800 benchtop centrifuges a year need a back wall that lets 180 m³/h of warm air out of a condenser 178 mm wide and 240 mm high, centred at x -192, z 159 (from the bench under the middle of the machine, seen from the front). It stands on a floor at z 19 with M4 screws from below, between side walls 622 mm apart with 4 mm radii at their feet, and covers a flange of the deck that has M5 threads at z 298; two lid hinges sit on its outside at x -66 and 242, each with two M5 screws, and a 400 N gas spring at x 289 pushes the lid up against them. A snap-in C14 inlet for 2 mm panels needs 27.5 x 32 mm at x 262, z 62, and a clip on the gas spring's foot, near x 285, z 148, must stay within reach from behind. The condenser's shroud is held to the wall by four M4 screws, at x -295 and -88, z 69 and 249. Two lugs on the side walls, with M5 threads at x -301 and 301, z 298, take screws through the wall and the deck's flange.

The inlet's barbs are made for a 2 mm panel, and that thickness serves the rest as well. I laser-cut and fold the wall from DC01 sheet, 621 mm wide, with a 28 mm foot turned inwards. The foot carries clinch nuts for the screws from below, and its ends are cut back to clear the side walls' radii.

The gas spring stands outside the two hinges, so the right one takes more than its force: 400 x 355 / 308 = 461 N. The hinge screws pass through this panel into the deck's flange, which ties the two sheets together. Two M5 screws bear on the panel with 461 / (2 x 5 x 2) = 23 MPa.

Behind the condenser are 56 slots of 69 x 4 mm, in two columns. Their 153 cm² let the air out at about 3.3 m/s, and 4 mm keeps fingers out.

A 50 mm hole gives access to the gas spring's clip, and is plugged afterwards. Slots and outer edges are broken by 0.3 mm before the powder coat.

The model, in build123d:

```python
"""Rear panel. The origin is on the bench under the middle of the machine's front; y runs to the back."""

from build123d import *

CUT = Mode.SUBTRACT
WIDTH = 630
DEPTH = 575
FOOT_H, PLATE, SHEET, SEAM = 15, 4, 2, 0.5
BASE_Z, WALL_X = FOOT_H + PLATE, WIDTH / 2 - PLATE
EDGE_BREAK = 0.3  # brushed onto the slots and outer edges; edge = 0 below gives them as the laser cuts them
PANEL_W = 2 * (WALL_X - SEAM)
DECK_Z = 316
VENT_L = 69
VENT_W = 4
VENT_PITCH = 78
FLANGE, FLANGE_HOLE = 28, 18
FLOOR_SCREWS = [(x, y) for y in (FLANGE_HOLE, DEPTH - FLANGE_HOLE) for x in (-230, -20, 230)]
CLINCH_HOLE = {4: 5.4, 5: 6.4}
INLET_XZ, INLET_CUT = (262, 62), (27.5, 32)
CX = 88
LID_Z = 322
HINGE_Z = LID_Z - 4
HINGE_HOLE = 20
HINGES = (CX - 154, CX + 154)
HINGE_SCREWS = [x + side for x in HINGES for side in (-10, 10)]
REAR_SCREWS, REAR_SCREW_Z = (-280, -170), HINGE_Z - HINGE_HOLE
WALL_LUG = (20, 24, 5)
WALL_LUGS = [side * (WALL_X - WALL_LUG[0] / 2) for side in (-1, 1)]
STRUT_FOOT = (485, 148)
SERVICE_XZ, SERVICE_D = (276, STRUT_FOOT[1]), 50  # straight behind the clip at the gas spring's foot
FIN_X = -281
FIN_T = 0.2
FIN_PITCH = 2
FINS = 90
FIN_L = (FINS - 1) * FIN_PITCH + FIN_T
CONDENSER_Z = 159
CONDENSER_X = FIN_X + FIN_L / 2
SHROUD_HALF = FIN_L / 2 + SHEET / 2 + 0.4
SHROUD_SCREWS = [(x, z) for x in (-SHROUD_HALF - 13, SHROUD_HALF + 13) for z in (-90, 90)]
MID = SHEET / 2
REAR_FOLD = (Plane.YZ, [(DEPTH - FLANGE, BASE_Z + MID), (DEPTH - MID, BASE_Z + MID), (DEPTH - MID, DECK_Z - SHEET)], SHEET)


def shifted(at, points):
    return [(at[0] + x, at[1] + y) for x, y in points]


def block(x, y, z):
    """A box between three pairs of limits."""
    return Solid.make_box(x[1] - x[0], y[1] - y[0], z[1] - z[0], Plane((x[0], y[0], z[0])))


def rods(d, z0, z1, points=((0, 0),), plane=Plane.XY, d1=None):
    """Cylinders, or cones from d to d1, that stand square to a plane at points of it."""
    seats = [Plane(plane.from_local_coords((x, y, z0)), plane.x_dir, plane.z_dir) for x, y, *_ in points]
    return [Solid.make_cone(d / 2, d1 / 2, z1 - z0, s) if d1 else Solid.make_cylinder(d / 2, z1 - z0, s) for s in seats]


def folded(plane, line, t, width):
    """A strip of sheet, folded along its middle line."""
    with BuildLine() as middle:
        FilletPolyline(*line, radius=1.5 * t)
    halves = [Face(middle.wire().offset_2d(t / 2, side=side)) for side in (Side.LEFT, Side.RIGHT)]
    with BuildPart() as strip:
        with BuildSketch(plane):
            add([half if half.normal_at().Z > 0 else -half for half in halves])
        extrude(amount=width / 2, both=True)
    return strip.part


def corner_reliefs():
    """Where the ends of the foot clear the radii at the side walls' feet."""
    return [block(x, (0, DEPTH), (0, BASE_Z + 2 * SHEET)) for x in ((-WALL_X, PLATE + SEAM - WALL_X), (WALL_X - PLATE - SEAM, WALL_X))]


def cut_edges(sheet, t, above=0):
    """Where the cut faces of a sheet t thick meet its two sides, above a height."""
    across = sheet.edges().filter_by(lambda e: abs(e.length - t) < 0.001)
    return [e for face in sheet.faces() if any(e in across for e in face.edges()) for e in face.edges() if e not in across and e.center().Z > above]


edge = EDGE_BREAK

wall = Plane.XZ.offset(-DEPTH)
with BuildPart() as panel:
    add(folded(*REAR_FOLD, PANEL_W))
    add(corner_reliefs(), mode=CUT)
    with BuildSketch(wall):
        with Locations((CONDENSER_X, CONDENSER_Z)), GridLocations(VENT_PITCH, 8, 2, 28):
            SlotOverall(VENT_L, VENT_W)
    extrude(amount=SHEET, mode=CUT)
    if edge:
        chamfer(cut_edges(panel, SHEET, BASE_Z + 3 * SHEET), edge)  # the foot flange lies inside
    with BuildSketch(wall):
        with Locations(INLET_XZ):
            Rectangle(*INLET_CUT)
        with Locations(SERVICE_XZ):
            Circle(SERVICE_D / 2)
    extrude(amount=SHEET, mode=CUT)
    add(rods(5.5, 0, SHEET, [(x, REAR_SCREW_Z) for x in (*HINGE_SCREWS, *REAR_SCREWS, *WALL_LUGS)], wall), mode=CUT)
    add(rods(4.5, 0, SHEET, shifted((CONDENSER_X, CONDENSER_Z), SHROUD_SCREWS), wall), mode=CUT)
    add(rods(CLINCH_HOLE[4], BASE_Z, BASE_Z + SHEET, FLOOR_SCREWS[3:]), mode=CUT)

result = panel.part
```
